Design the central beam of a tracked snow rover: it fills the 1,565 mm between a rear wall and a bulkhead, both welded to it, within 55 mm of width and 130 mm of height, and the drive cables run inside it and leave towards both sides 546, 591 and 629 mm from its rear end, 29, 22 and 17 mm below its top. The trailer's cable and the stop buttons' leads leave it through the underside, 27 and 292 mm from its rear end. A 70 mm bearing sleeve crosses it 126 mm from the rear and 44 mm down; 30 mm round bars cross it at 267, 317, 877 and 974 mm, 54 mm down, and at 677 and 1,115 mm, 88 mm down, the last two being suspension pivots. An 80 kg battery box is centred 122 mm ahead of its front end and must be carried at 3 g, at -30 °C; one beam is needed.

A closed section serves as both beam and cable duct, so I take one of S235, 110 × 45 × 3. Tube of that size isn't stocked: two channels of 110 × 22.5, 1,565 mm long, are folded from 3 mm sheet and welded together along the middle of top and underside. The section's height leaves 8.9 mm of wall above the sleeve's hole.

The box hangs 571 mm ahead of the front pivot. If the beam took it alone, 80 × 9.81 × 3 × 0.571 = 1,340 Nm. At the section weakened by the pivot's hole, about 15,800 mm³ remain, which gives 85 MPa.

Holes for sleeve and bars are 0.2 mm over size and pass through both walls, so that each can be welded on both sides. They are drilled in a jig, since they place everything that the tracks run on. Three 20 mm holes through both sides take grommets for the motor, brake and encoder cables. Further 20 mm holes lie in the underside, 27 and 292 mm from the rear. The top has none: no cable leaves there, and an open hole would let snow into the duct.

CAD program (FreeCAD, mm):

```python
"""Spine."""

import math
import FreeCAD as App
import Part
from FreeCAD import Vector

LEFT, RIGHT = SIDES = (-1, 1)


def polar(radius, angle):
    return Vector(radius * math.cos(math.radians(angle)), radius * math.sin(math.radians(angle)), 0)


def heading(v):
    return math.degrees(math.atan2(v.y, v.x))


WALL = 3
FRAME_TOP = 350
BULKHEAD_Y = 1568
SPINE_W = 45
SPINE_H = 110
BEAM_HOLE = 20
SLEEVE_D = 70
CRUSH_D = 30
SLEEVE_HOLE = SLEEVE_D + 0.2
CRUSH_HOLE = CRUSH_D + 0.2
SOCKET_Y = 30
PITCH = 44.45
LUG_TOP = 22
ROWS = 76
BELT_T = 6
TEETH = 14
PITCH_R = TEETH * PITCH / math.tau
DRIVE = Vector(129, FRAME_TOP - 44, 0)  # axis of the drive shafts, on which the bearing sleeve lies
CHAIN_P = 12.7
CHAIN_LINKS = 50
WHEEL_TEETH = 30
PINION_TEETH = 15
REDUCER_Z = FRAME_TOP
REDUCER_DOWN = 84
TRAY_BOLT = 25
TRAY_BOLT_UP = 30
PIVOT_Z = 262
ARM_L = 270
DAMPER_L = 285
ROAD_D = 140
IDLER_D = 200
ROAD_Z, IDLER_Z = LUG_TOP + ROAD_D / 2, LUG_TOP + IDLER_D / 2
ROAD = [Vector(y, ROAD_Z, 0) for y in (470, 670, 1066)]  # axles of the road wheels
ARM_ANGLE = math.degrees(math.asin((PIVOT_Z - ROAD_Z) / ARM_L))
ARM_SPAN = polar(ARM_L, ARM_ANGLE).x + math.sqrt(DAMPER_L ** 2 - (PIVOT_Z - ROAD_Z) ** 2)
FEET = [ROAD[0], ROAD[0] + Vector(ARM_SPAN, 0, 0)]
PIVOTS = [foot + polar(ARM_L, ARM_ANGLE) for foot in FEET]
IDLER_RANGE = (1268, 1466)
TENSION = Vector(880, FRAME_TOP - 54, 0)
TENSION_L = 464
TENSION_RANGE = (16, 64)
LIFT = {LEFT: TENSION_RANGE[1], RIGHT: TENSION_RANGE[0]}
UPPER_RUN = {LEFT: (-2, -330), RIGHT: (38, 430)}  # the angle at which the track leaves its sprockets, and the radius of its bow
RETURN_D = 130
TIP = {s: TENSION + polar(TENSION_L, 180 - LIFT[s]) for s in SIDES}
OUTLETS = {"motor": Vector(549, FRAME_TOP - 29, 0), "brake": Vector(594, FRAME_TOP - 22, 0), "encoder": Vector(632, FRAME_TOP - 17, 0)}


def wrap(wheels):
    """Arcs and straights (start, heading, length, radius) of a loop that runs clockwise round (centre, radius)s; a negative radius sags."""
    after = wheels[1:] + wheels[:1]
    leave = [heading(b - a) + math.degrees(math.asin(round((q - r) / (b - a).Length, 9))) for (a, r), (b, q) in zip(wheels, after)]
    runs = []
    for k, ((centre, r), (next_centre, q)) in enumerate(zip(wheels, after)):
        turn = math.copysign(1, r) * (leave[k - 1] - leave[k]) % 360
        runs.append((centre + polar(r, leave[k - 1] + 90), leave[k - 1], abs(r) * math.radians(turn), r))
        start = centre + polar(r, leave[k] + 90)
        straight = (next_centre + polar(q, leave[k] + 90) - start).Length
        if straight > 0.01:
            runs.append((start, leave[k], straight, 0))
    return runs


def taut(loop, length, y):
    """The y at which a wheel takes up a loop of that length."""
    for _ in range(25):
        y += (length - sum(run[2] for run in loop(y))) / 2
    return y


def track_loop(side, idler_y):
    leave, bow = UPPER_RUN[side]
    return wrap([(DRIVE, PITCH_R), (DRIVE + polar(PITCH_R - bow, leave + 90), bow), (TIP[side], PITCH_R),
                 (Vector(idler_y, IDLER_Z, 0), (IDLER_D + BELT_T) / 2), (ROAD[0], (ROAD_D + BELT_T) / 2)])


def chain_loop(reducer_y):
    return wrap([(DRIVE, WHEEL_TEETH * CHAIN_P / math.tau), (Vector(reducer_y, REDUCER_Z, 0), PINION_TEETH * CHAIN_P / math.tau)])


IDLER = {s: Vector(taut(lambda y: track_loop(s, y), ROWS * PITCH, IDLER_RANGE[0]), IDLER_Z, 0) for s in SIDES}
TRACK = {s: track_loop(s, IDLER[s].x) for s in SIDES}
REDUCER = Vector(taut(chain_loop, CHAIN_LINKS * CHAIN_P, 300), REDUCER_Z, 0)
TRAY_Z = REDUCER_Z - REDUCER_DOWN
TRAY_BOLTS = [Vector(REDUCER.x + e * TRAY_BOLT, TRAY_Z + TRAY_BOLT_UP, 0) for e in SIDES]
SIDE_STOP = Vector(REDUCER.x, TRAY_Z - 30, 0)  # a stop button on each side of the hitch end, with its body under the motor's tray
RUN_START, RUN_ANGLE, *_ = max(TRACK[RIGHT], key=lambda run: run[2])
RETURN = RUN_START + polar((RETURN_D + BELT_T) / 2, RUN_ANGLE - 90)
RETURN = RETURN + polar((TENSION.y - RETURN.y) / math.sin(math.radians(RUN_ANGLE)), RUN_ANGLE)  # under the upper run, level with the arm's pivot
TIES = [PIVOTS[0], TENSION, RETURN, PIVOTS[1]]


def rounded_bar(width, height, radius):
    length = BULKHEAD_Y - WALL
    bar = Part.makeBox(length, height, width, Vector(WALL, FRAME_TOP - SPINE_H / 2 - height / 2, -width / 2))
    return bar.makeFillet(radius, [e for e in bar.Edges if e.BoundBox.XLength > length / 2])


def box_section(width, height, wall):
    return rounded_bar(width, height, 2 * wall).cut(rounded_bar(width - 2 * wall, height - 2 * wall, wall))


def make_spine():
    """The central beam, drawn in the side view: x runs forward, with the beam's rear end at 3, y up, with its top at 350, and z across."""
    holes = []
    for d, points in ((SLEEVE_HOLE, [DRIVE]), (CRUSH_HOLE, TIES + TRAY_BOLTS), (BEAM_HOLE, OUTLETS.values())):
        for p in points:
            holes.append(Part.makeCylinder(d / 2, SPINE_W, Vector(p.x, p.y, -SPINE_W / 2)))
    for y in (SOCKET_Y, SIDE_STOP.x):  # only in the underside, where no snow falls in
        holes.append(Part.makeCylinder(BEAM_HOLE / 2, 4 * WALL, Vector(y, FRAME_TOP - SPINE_H - 2 * WALL, 0), Vector(0, 1, 0)))
    part = box_section(SPINE_W, SPINE_H, WALL)
    for hole in holes:
        part = part.cut(hole)
    return part


result = make_spine()
Part.show(result)
```
